We need a panel that closes the front of a delivery robot's aluminium frame, carries the electronics and roofs the nose. Rain reaches only the roof.

Datum: frame's front face, centre line, tray top; x ahead, z up, mm.

- Posts: M4 at y ±225, z 74 and 282. Side edges at y ±238.
- Frame's top rail: behind the wall, its front flush with the posts', z 365 to 385.
- Nose: M4 from behind at y ±185, z 138, 228 and 318. M3 from above at (x, y) 82, ±42; 73, ±122; 42, ±208.
- Roof: top at z 380, corners at 42, ±235 and 91, ±98.
- Hinge legs: M5 at 34, ±65, each pressing down 364 N.
- Electronics plate, 330 x 190, centred at z 194: M4 mounts at y ±152, z 132 and 274. Its back must be reachable.
- Charge diode: M4 at y -172 and -132, z 74.
- Looms: 25 mm grommets for 2 mm sheet at y ±95, z 64.

Sealant is available. Forty a year; keep it light.

Wall and roof are one piece of 2 mm 5052-H32, laser cut and folded once, so no joint runs across the wet roof. The fold stops at y ±228, and sealant closes the two open corners. A bead of it must also run along the whole fold, where rain would otherwise get down between the wall and the frame's top rail. White powder coat protects the sheet.

A 270 x 180 mm window gives access to the back of the electronics plate, and the plate's mounts stand just outside it. Two lower windows save weight and leave metal round the grommets and the diode.

Three upper windows, the middle one 110 x 54 mm and the outer two 100 x 54 mm, are spaced so that a 20 mm web stands at y ±65, in line with each hinge. Even the full 364 N on one web is only 364 / (20 × 2) = 9 N/mm². But the webs end on a 14 mm strip over the big window, which can't carry that: with its ends held, 364 × 70 × 200 / 270 = 18 900 N mm on 2 × 14² / 6 = 65.3 mm³ gives 289 N/mm², and the sheet yields at about 190. The 28 mm band above the upper windows has to carry the hinges, and it does: 364 × 110 × 240 / 350 = 27 500 N mm on 2 × 28² / 6 = 261 mm³ gives 105 N/mm², even without the roof's help. The outer two windows are 10 mm shorter than the middle one because of the nose's upper screws. At 110 mm they would end at y ±185 and cut into the screw holes, and those two heads would bear on half their rim. They end at y ±175, which leaves 7.7 mm of metal beside each hole and a full seat for the head.

The legs stand ahead of the wall, though, so the roof also bends between the wall and the nose's screws, about 80 mm apart. That is the spot to load-test.

CAD program (FreeCAD, mm):

```python
"""Bulkhead. The wall behind the nose; its top is bent forward as the nose's roof.

The brief's datum lies at x 230, y 0, z 158 here.
"""

import FreeCAD as App
import Part
from FreeCAD import Vector

FRONT = 230  # front end of the frame
SIDE = 235  # outer face of the frame and tray
FLOOR_Z = 156
TRAY_T = 2
FLOOR_TOP = FLOOR_Z + TRAY_T
PROFILE = 20
POST_Y = SIDE - PROFILE / 2
SHEET = 2  # bulkhead, hatch and electronics plate
WALL_Y = SIDE + 3  # edge of nose, bulkhead, deck and rear wall, which frame a side wall
ROOF_Z = 536
ROOF_TOP = ROOF_Z + SHEET
NOSE_CORNER = 14
NOSE_CREASE = 18
ROOF = ((272, SIDE), (321, 98))
ROOF_HOLES = ((312, 42), (303, 122), (272, 208))  # M3; they draw the roof onto the ledge's bosses
NOSE_SCREW_Y, NOSE_SCREW_ZS = 185, (296, 386, 476)  # inboard of posts and struts, in a straight driver's reach
BULKHEAD_SCREW_ZS = (232, 440)  # the upper heads are the nose's pilots
HINGE_Y = 60
HINGE_T = 10
HINGE_LEG_X = 264
GROMMET_Y, GROMMET_Z = 95, 222
PLATE_W, PLATE_H, PLATE_Z = 330, 190, 352
DIODE_Y = -152
DIODE_Z = 232
PAIR_HOLES = ((0, -20), (0, 20))  # dock, charge diode and router
M3 = 3.4
M4 = 4.5
M5 = 5.5
UP = Vector(0, 0, 1)
DOWN = Vector(0, 0, -1)
AHEAD = Vector(1, 0, 0)
SIDES = (-1, 1)

BULKHEAD_SCREWS = [Vector(FRONT, side * POST_Y, z) for z in BULKHEAD_SCREW_ZS for side in SIDES]
GROMMETS = [Vector(FRONT, side * GROMMET_Y, GROMMET_Z) for side in SIDES]
MOUNTS = [Vector(FRONT, side * 152, z) for z in (290, 432) for side in SIDES]
DIODE_SCREWS = [Vector(FRONT, DIODE_Y - v, DIODE_Z + u) for u, v in PAIR_HOLES]
NOSE_INSERTS = [Vector(FRONT, side * NOSE_SCREW_Y, z) for side in SIDES for z in NOSE_SCREW_ZS]
ROOF_SCREWS = [Vector(x, side * y, ROOF_Z) for side in SIDES for x, y in ROOF_HOLES]
HINGE_LEG_SCREWS = [Vector(HINGE_LEG_X, side * (HINGE_Y + HINGE_T / 2), ROOF_Z) for side in SIDES]


def rounded(shape, centres, radius):
    """The shape with a fillet on each edge whose middle is one of the centres."""
    edges = [e for e in shape.Edges if any(e.CenterOfMass.distanceToPoint(c) < 0.01 for c in centres)]
    return shape.makeFillet(radius, edges)


def prism(points, way):
    """A flat outline through points, extruded along way."""
    return Part.Face(Part.makePolygon([*points, points[0]])).extrude(way)


def both_sides(half):
    """An outline that is symmetric about y = 0, from its left half."""
    return [*half, *((x, -y) for x, y in half[::-1])]


def window(y, z, width, height, radius):
    """A cutter for a rounded opening in the wall, centred on y, z."""
    depth = SHEET + 2
    box = Part.makeBox(depth, width, height, Vector(FRONT - 1, y - width / 2, z - height / 2))
    return box.makeFillet(radius, [e for e in box.Edges if abs(e.Length - depth) < 0.01])


top, neck = ROOF_TOP, POST_Y + 3

bend = prism(
    [
        Vector(x, -neck, z)
        for x, z in (
            (FRONT + 10, top),
            (FRONT, top),
            (FRONT, top - 10),
            (FRONT + SHEET, top - 10),
            (FRONT + SHEET, top - SHEET),
            (FRONT + 10, top - SHEET),
        )
    ],
    Vector(0, 2 * neck, 0),
)
bend = rounded(bend, [Vector(FRONT, 0, top)], 2 * SHEET)
bend = rounded(bend, [Vector(FRONT + SHEET, 0, top - SHEET)], SHEET)

upright = Part.makeBox(SHEET, 2 * WALL_Y, top - 5 - FLOOR_TOP, Vector(FRONT, -WALL_Y, FLOOR_TOP))

roof = prism([Vector(x, y, top) for x, y in both_sides([(FRONT + 5, WALL_Y), *ROOF])], DOWN * SHEET)
for (x, y), radius in zip(ROOF, (NOSE_CORNER, NOSE_CREASE)):
    roof = rounded(roof, [Vector(x, side * y, top - SHEET / 2) for side in SIDES], radius)

wall = upright.multiFuse([bend, roof]).removeSplitter()

cutters = [
    window(0, PLATE_Z, PLATE_W - 60, PLATE_H - 10, 15),  # reaches the back of the electronics plate
    window(0, 483, 110, 54, 10),  # lightening; a web stands under each hinge
    *[window(side * 125, 483, 100, 54, 10) for side in SIDES],  # shorter, to clear the nose's upper screws
    window(0, 212, 130, 68, 10),
    window(-DIODE_Y + 8, 212, 72, 68, 10),
]
for places, d, axis in (
    (BULKHEAD_SCREWS + MOUNTS + NOSE_INSERTS + DIODE_SCREWS, M4, AHEAD),
    (GROMMETS, 25, AHEAD),
    (ROOF_SCREWS, M3, UP),
    (HINGE_LEG_SCREWS, M5, UP),
):
    cutters += [Part.makeCylinder(d / 2, SHEET + 2, p - axis, axis) for p in places]

result = wall.cut(cutters)
Part.show(result)
```
